A tiny coreless motor drives a servo's gear train through this first toothed part. Heights are from the motor's front face, in mm.

- Motor shaft: 0.8 diameter, 1.5 long. A boss round it is 0.5 high.
- Mating wheel: 37 teeth, module 0.125, pressure angle 25°, profile shift −0.25, centre 3.0625 away, face from 0.8 to 1.2 high. The reduction is 37:12.
- Another wheel sweeps close to the shaft's axis from 1.75 up.
- 1.12 mN·m at stall, 34,000 rpm at the rated speed, either way round, greased.
- The shop's finest hob is module 0.3, and it can't grind a bore under 3.
- Quantity: 5,000 a year.

Module 0.125 is far below the finest hob, so the teeth have to come out of a mould. I use metal injection moulding in 16MnCr5, case-hardened for the speed.

The ratio sets 12 teeth. They are shifted outward by 0.25 module, to match the wheel, and measure 1.8 mm over the tips. The load is light: 1.12 mN·m at a radius of 0.75 mm is 1.5 N.

The pinion is 0.8 mm long against a wheel face of 0.4 mm. The extra length covers scatter in height and gives the shaft joint more area, and it still fits between boss and upper wheel.

Only about 0.2 mm of steel is left between bore and tooth roots, and a press fit could split that hard rim. So the bore is reamed to 0.82 mm before hardening and bonded to the shaft. Stall puts less than 2 MPa of shear on the adhesive. A 0.1 mm chamfer leads the shaft in.

CAD program (CadQuery, mm):

```python
"""Motor pinion. Its chamfered end, toward the motor, lies on z = 0, which is 0.6 above the motor's front face."""

import math
import cadquery as cq

LEAD_IN = 0.1
MODULE, TEETH = 0.125, 12
PRESSURE_ANGLE, SHIFT, ADDENDUM = 25, 0.25, 0.95  # pinions shifted out, wheels in; in modules
MOTOR_PINION_L = 0.8
PINION_BORE = 0.82  # bonded on a centring jig, as a press fit would split the hard rim


def gear_outline(module, teeth, shift):
    """Involute spur teeth with fully rounded roots, one of them on +X."""
    alpha = math.radians(PRESSURE_ANGLE)
    pitch_r = module * teeth / 2
    base_r = pitch_r * math.cos(alpha)
    tip_r = pitch_r + module * (ADDENDUM + shift)
    form_r = max(base_r, pitch_r - module * (ADDENDUM - shift))
    thickness = module * (math.pi / 2 + 2 * shift * math.tan(alpha))

    def flank(r, side, tooth):
        roll = math.acos(min(1, base_r / r))
        half = thickness / 2 / pitch_r + math.tan(alpha) - alpha - math.tan(roll) + roll
        angle = math.tau * tooth / teeth + side * half
        return r * math.cos(angle), r * math.sin(angle)

    radii = [form_r + (tip_r - form_r) * k / 5 for k in range(6)]
    outline = cq.Workplane("XY").moveTo(*flank(form_r, -1, 0))
    for tooth in range(teeth):
        angle = math.tau * tooth / teeth
        rising = [flank(r, -1, tooth) for r in radii]
        falling = [flank(r, 1, tooth) for r in reversed(radii)]
        outline = (
            outline.spline(rising[1:], includeCurrent=True)
            .threePointArc((tip_r * math.cos(angle), tip_r * math.sin(angle)), falling[0])
            .spline(falling[1:], includeCurrent=True)
            .tangentArcPoint(flank(form_r, -1, tooth + 1), relative=False)
        )
    return outline.close()


result = (
    gear_outline(MODULE, TEETH, SHIFT)
    .extrude(MOTOR_PINION_L)
    .faces("<Z")
    .workplane(origin=(0, 0, 0))
    .cskHole(PINION_BORE, PINION_BORE + 2 * LEAD_IN, 90)
)
```
